- Rear end of a servo motor's housing; carries rear bearing, encoder and power socket. 50,000 a year, 80 °C. z runs rearward from the mounting face, y up.
- Frame: face z 42.5, bore 55 H7, opening about 0.04 in assembly; 3 mm dowel at radius 28.2, 240°, to z 45.
- Outline: the frame's, 60 mm square; its corners leave room, radius 5.5, for the heads and key of four M5 mounting screws on PCD 70, at 45°.
- Potted winding: Ø55 to z 40.1, then Ø52.2 to z 45.6; at the top a tongue 22.2 wide keeps to Ø55 as far as z 42.5.
- Bearing: 26 × 8, from z 46.6, sliding, 152 N radial; 0.8 mm spring washer behind. Shaft Ø10.
- Encoder carrier: face z 57.5, centring bore 16.2, two M2.5 screws at (±17.5, 0).
- Cover: joint z 53.5, O-ring 53 × 1 inside it, four M2.5 screws at (16.2, 26.6) and quarter turns.
- M3 tie bolts: heads at z 53.5, at (−16.2, 26.6) and quarter turns.
- Power socket: enters from the top, 22.2 wide, z 42.5 to 51.1, down to y 19.4. Its 7.2 mm earth eye lies at (15.6, 13.0), z 48.7, with an M3 screw from behind.

So many seats on one axis suit a die casting in A380, turned on both sides. The bearing seat and the 55.06 mm frame spigot are cut from the front, the encoder's face and its 16 mm pilot from the back.

The bearing hub has a 2.6 mm wall and hangs from a 2.5 mm web. The seat runs on behind the bearing to z 55.4, which leaves exactly the spring washer's fitted height.

A turned recess clears the potted winding by 0.4 mm all round. The top notch is 23 mm wide at the frame and narrows with its draft, leaving 0.4 mm beside the socket for sealant.

The earth eye needs bare, flat metal, so it gets its own boss with a milled spot face that the paint leaves free. A counterbore from behind sinks the screw and leaves 4.9 mm of metal under it. The dowel's slot opens inward.

The part in build123d (millimetres):

```python
"""Rear bracket."""

import math
from build123d import *

SIZE = 60
MOUNT_PCD = 70
MOUNT_XY = MOUNT_PCD / 2 * math.cos(math.radians(45))
RELIEF_R, BODY_EDGE = 5.5, 1  # the corners are relieved for the mounting screws' heads and key
REAR_Z = 42.5
COVER_Z = 53.5
STOCK = 0.4
LEAD_IN = 0.4
CAST_ROUND = 1
CAST_OUT = 1.5
CAST_IN = 3
LOBE = (16.2, 26.6)
BOLT_HOLE = 3.4
COVER_THREAD = 6
DOWEL_D = 3
CLOCK_AT = 28.2
CLOCK_ANGLE = 240
CLOCK_Z = 33
CLOCK_LENGTH = 12
CLOCK_SLOT = 3.06
REAR_BEARING, REAR_BEARING_Z = (10, 26, 8, 15.1, 0.3), 46.6  # 6000
SEAT_PLAY = 0.012
WAVE_HIGH = 0.8
WAVE_Z = REAR_BEARING_Z + REAR_BEARING[2]
STATOR_D = 55
POT_REAR_Z = 45.6
POT_D = 52.2
POT_PLAY = 0.4
REAR_SPIGOT_OVER = 0.06
SPIGOT_D, SPIGOT_BORE, REAR_SPIGOT_Z = STATOR_D + REAR_SPIGOT_OVER, 52.5, 40.5
RIB_W = 5.5
REAR_HUB_D, REAR_HUB_Z, REAR_LEDGE_Z, REAR_LEDGE_BORE, REAR_WEB_Z = 31.2, 46.3, 51.5, 47.4, 55
BOSS_D, SEAT_Z, SEAT_PILOT_D, SEAT_PILOT_H, SHAFT_HOLE = 53, 57.5, 16, 1, 11
EARTH_AT, EARTH_ANGLE, EARTH_BOSS_D, EARTH_SPOT_D, EARTH_HOLE = 20.3, 40, 7, 8, 3.6  # the spot face is masked from the paint
EARTH_SINK_D = 6.8
EARTH_SINK_Z = 53.6
NOTCH_W = 23
SOCKET_LOW = 19.4
CONTACT_T = 0.8
CONTACT_Z = 48.3
EARTH_SEAT_Z = CONTACT_Z + CONTACT_T / 2
CENTRES = {5: (6.6, 5.3, 2), 3: (4.6, 3.2, 1.8)}
CARRIER_SCREW_R = 17.5


def tan(degrees):
    return math.tan(math.radians(degrees))


def polar(radius, degrees):
    return radius * math.cos(math.radians(degrees)), radius * math.sin(math.radians(degrees))


def quarters(x, y):
    return [(x, y), (-y, x), (-x, -y), (y, -x)]


BOLTS = quarters(-LOBE[0], LOBE[1])
COVER_SCREWS = quarters(*LOBE)
CARRIER_ANGLES = (0, 180)
CARRIER_SCREWS = [polar(CARRIER_SCREW_R, a) for a in CARRIER_ANGLES]
EARTH = polar(EARTH_AT, EARTH_ANGLE)
TAP_DRILL = {2: 1.6, 2.5: 2.05, 3: 2.5, 5: 4.2}
PITCH = {2: 0.4, 2.5: 0.45, 3: 0.5, 5: 0.8}


def section(points):
    """Half section of a round piece through corners (r, z), or (r, z, radius) where they are rounded."""
    with BuildSketch(Plane.XZ) as sketch:
        Polygon(*[p[:2] for p in points], align=None)
        for r, z, radius in (p for p in points if len(p) > 2):
            fillet(sketch.vertices().sort_by_distance((r, z))[0], radius)
    return sketch.sketch


def body_outline(z, inset=0.0, edge=BODY_EDGE):
    """The square of the body with its four relieved corners."""
    reach = SIZE / 4
    with BuildSketch(Plane.XY.offset(z)) as sketch:
        Rectangle(SIZE - 2 * inset, SIZE - 2 * inset)
        with Locations(*quarters(MOUNT_XY + reach, MOUNT_XY + reach)):
            side = 2 * (reach + RELIEF_R + inset)
            RectangleRounded(side, side, RELIEF_R + inset, mode=Mode.SUBTRACT)
        fillet([v for v in sketch.vertices() if max(abs(v.X), abs(v.Y)) > SIZE / 2 - inset - 0.01], edge)
    return sketch.sketch


def drill_depth(size, thread):
    return thread + 2 * PITCH[size]


def tapped_hole(size, thread, centre=False):
    """A blind thread from z = 0 toward +z, with the tap drill's run-on and point; in a shaft, behind a centre hole."""
    core, deep, mouth = TAP_DRILL[size] / 2, drill_depth(size, thread), [(size / 2, 0)]
    if centre:
        cone, bore, depth = CENTRES[size]
        mouth = [(cone / 2, 0), (bore / 2, (cone - bore) / 2 / tan(30)), (bore / 2, depth), (size / 2, depth + (bore - size) / 2 / tan(59))]
    with BuildPart() as hole:
        revolve(section([(0, 0), *mouth, (size / 2, thread), (core, thread), (core, deep), (0, deep + core / tan(59))]), Axis.Z)
    return hole.part


def stock_boss(diameter, start, end):
    """A cast boss that is turned to this diameter afterwards."""
    tip_r = diameter / 2 + STOCK
    with BuildPart() as boss:
        revolve(section([(0, start), (tip_r + abs(end - start) * tan(CAST_IN), start), (tip_r, end), (0, end)]), Axis.Z)
    return boss.part


SWING_R = SIZE * 0.72
REAR_SEAT_R = (REAR_BEARING[1] + SEAT_PLAY) / 2
REAR_SPIGOT = [(SPIGOT_BORE / 2 - 1, REAR_SPIGOT_Z), (SPIGOT_D / 2 - LEAD_IN, REAR_SPIGOT_Z), (SPIGOT_D / 2, REAR_SPIGOT_Z + LEAD_IN), (SPIGOT_D / 2, REAR_Z), (SWING_R, REAR_Z)]
POT_ROOM_R = POT_D / 2 + POT_PLAY
POT_ROOM = [(POT_ROOM_R + 0.2, REAR_SPIGOT_Z), (POT_ROOM_R, REAR_SPIGOT_Z + 0.2), (POT_ROOM_R, POT_REAR_Z + 0.5), (POT_ROOM_R - 1, POT_REAR_Z + 1.5)]
REAR_BORE = [(REAR_SEAT_R + LEAD_IN, REAR_HUB_Z), (REAR_SEAT_R, REAR_HUB_Z + LEAD_IN), (REAR_SEAT_R, WAVE_Z + WAVE_HIGH),
             (SHAFT_HOLE / 2, WAVE_Z + WAVE_HIGH), (SHAFT_HOLE / 2, SEAT_Z + SEAT_PILOT_H + 1)]
REAR_SEAT = [(SHAFT_HOLE / 2 - 1, SEAT_Z + SEAT_PILOT_H), (SEAT_PILOT_D / 2 - 0.3, SEAT_Z + SEAT_PILOT_H), (SEAT_PILOT_D / 2, SEAT_Z + SEAT_PILOT_H - 0.3),
             (SEAT_PILOT_D / 2, SEAT_Z), (BOSS_D / 2 - LEAD_IN, SEAT_Z), (BOSS_D / 2, SEAT_Z - 2 * LEAD_IN), (BOSS_D / 2, COVER_Z), (SWING_R, COVER_Z)]


def outside_cut(contour, way):
    """What a turning tool takes off beyond a contour; way is the direction in z that the faces look."""
    clear_z = contour[0][1] + 2 * way
    return section([*contour, (contour[-1][0], clear_z), (contour[0][0], clear_z)])


def inside_cut(contour):
    return section([(0, contour[0][1]), *contour, (0, contour[-1][1])])


def notch_half(z):
    """Half the width of the power socket's notch at a station."""
    return NOTCH_W / 2 - (z - REAR_Z) * tan(CAST_IN)


def notch_outline(front):
    with BuildSketch(Plane.XZ.offset(-SOCKET_LOW)) as sketch:
        Polygon(*[(side * notch_half(z), z) for side, z in ((-1, front), (1, front), (1, REAR_LEDGE_Z), (-1, REAR_LEDGE_Z))], align=None)
    return sketch.sketch


def rear_casting():
    face_z, nose_z, back_z, seat_z = REAR_Z - STOCK, REAR_SPIGOT_Z - STOCK, COVER_Z + STOCK, SEAT_Z + STOCK
    tail_z, floor_z, hub_r = seat_z + SEAT_PILOT_H, WAVE_Z + WAVE_HIGH - STOCK, REAR_HUB_D / 2
    bore_r, hole_r = REAR_BEARING[1] / 2 - STOCK, SHAFT_HOLE / 2 - STOCK
    with BuildPart() as pocket:
        revolve(section([(0, nose_z), (SPIGOT_BORE / 2, nose_z), (SPIGOT_BORE / 2 - (REAR_LEDGE_Z - nose_z) * tan(CAST_IN), REAR_LEDGE_Z, CAST_ROUND),
                         (REAR_LEDGE_BORE / 2, REAR_LEDGE_Z), (REAR_LEDGE_BORE / 2 - (REAR_WEB_Z - REAR_LEDGE_Z) * tan(CAST_IN), REAR_WEB_Z, CAST_ROUND),
                         (hub_r + (REAR_WEB_Z - REAR_HUB_Z) * tan(CAST_IN), REAR_WEB_Z, CAST_ROUND), (hub_r, REAR_HUB_Z), (0, REAR_HUB_Z)]), Axis.Z)
        with BuildSketch(Plane.XY.offset(REAR_WEB_Z)):  # ribs for the carrier's screws and the earth screw
            for angle, width in (*((a, RIB_W + 0.5) for a in CARRIER_ANGLES), (EARTH_ANGLE, EARTH_SPOT_D + 1)):
                with Locations(Location((*polar(EARTH_AT, angle), 0), angle)):
                    Rectangle(2 * RIB_W, width)
        extrude(amount=REAR_LEDGE_Z - REAR_WEB_Z, taper=CAST_IN, mode=Mode.SUBTRACT)
        with BuildSketch(Plane.XY.offset(REAR_LEDGE_Z)):  # the boss under the earth contact's eye, tied to the hub
            with Locations(Location((*polar(EARTH_AT - EARTH_BOSS_D / 2, EARTH_ANGLE), 0), EARTH_ANGLE)):
                SlotCenterToCenter(EARTH_BOSS_D, EARTH_BOSS_D)
        extrude(amount=EARTH_SEAT_Z - STOCK - REAR_LEDGE_Z, taper=CAST_IN, mode=Mode.SUBTRACT)
        extrude(notch_outline(nose_z), amount=SIZE / 4, dir=(0, 1, 0))
    with BuildPart() as casting:
        extrude(body_outline(face_z), amount=back_z - face_z, taper=CAST_OUT)
        add([stock_boss(SPIGOT_D, face_z, nose_z), stock_boss(BOSS_D, back_z, seat_z), stock_boss(SEAT_PILOT_D, seat_z, tail_z)])
        add(pocket.part, mode=Mode.SUBTRACT)
        revolve(section([(0, REAR_HUB_Z), (bore_r, REAR_HUB_Z), (bore_r - (floor_z - REAR_HUB_Z) * tan(CAST_IN), floor_z, CAST_ROUND), (hole_r, floor_z),
                         (hole_r - (tail_z - floor_z) * tan(CAST_IN), tail_z), (0, tail_z)]), Axis.Z, mode=Mode.SUBTRACT)
        with BuildSketch(Plane.XY.offset(seat_z)):  # the earth screw's counterbore is cored
            with Locations(EARTH):
                Circle(EARTH_SINK_D / 2 - STOCK)
        extrude(amount=EARTH_SINK_Z + STOCK - seat_z, taper=CAST_IN, mode=Mode.SUBTRACT)
    return casting.part


with BuildPart() as bracket:
    add(rear_casting())
    for cut in (outside_cut(REAR_SPIGOT, -1), outside_cut(REAR_SEAT, 1), inside_cut(REAR_BORE), section([(EARTH_AT, REAR_SPIGOT_Z), *POT_ROOM, (EARTH_AT, POT_ROOM[-1][1])])):
        revolve(cut, Axis.Z, mode=Mode.SUBTRACT)
    with Locations(*[(x, y, COVER_Z) for x, y in BOLTS]):
        Hole(BOLT_HOLE / 2)
    with Locations(*[Location((x, y, COVER_Z), (180, 0, 0)) for x, y in COVER_SCREWS]):
        add(tapped_hole(2.5, COVER_THREAD), mode=Mode.SUBTRACT)
    with Locations(*[(x, y, SEAT_Z) for x, y in CARRIER_SCREWS]):
        Hole(2.5 / 2, SEAT_Z - REAR_LEDGE_Z)
    with Locations((*EARTH, SEAT_Z)):
        CounterBoreHole(EARTH_HOLE / 2, EARTH_SINK_D / 2, SEAT_Z - EARTH_SINK_Z, SEAT_Z - EARTH_SEAT_Z)
    with BuildSketch(Plane.XY.offset(EARTH_SEAT_Z)):  # spot face for the earth contact
        with Locations(EARTH):
            Circle(EARTH_SPOT_D / 2)
    extrude(amount=-2 * STOCK, mode=Mode.SUBTRACT)
    with BuildSketch(Plane.XY.offset(REAR_SPIGOT_Z)):  # slot for the clocking dowel, open to the inside
        with Locations(Location((*polar(CLOCK_AT - DOWEL_D / 2, CLOCK_ANGLE), 0), CLOCK_ANGLE)):
            SlotCenterToCenter(DOWEL_D, CLOCK_SLOT)
    extrude(amount=CLOCK_Z + CLOCK_LENGTH + 0.5 - REAR_SPIGOT_Z, mode=Mode.SUBTRACT)

result = bracket.part
```
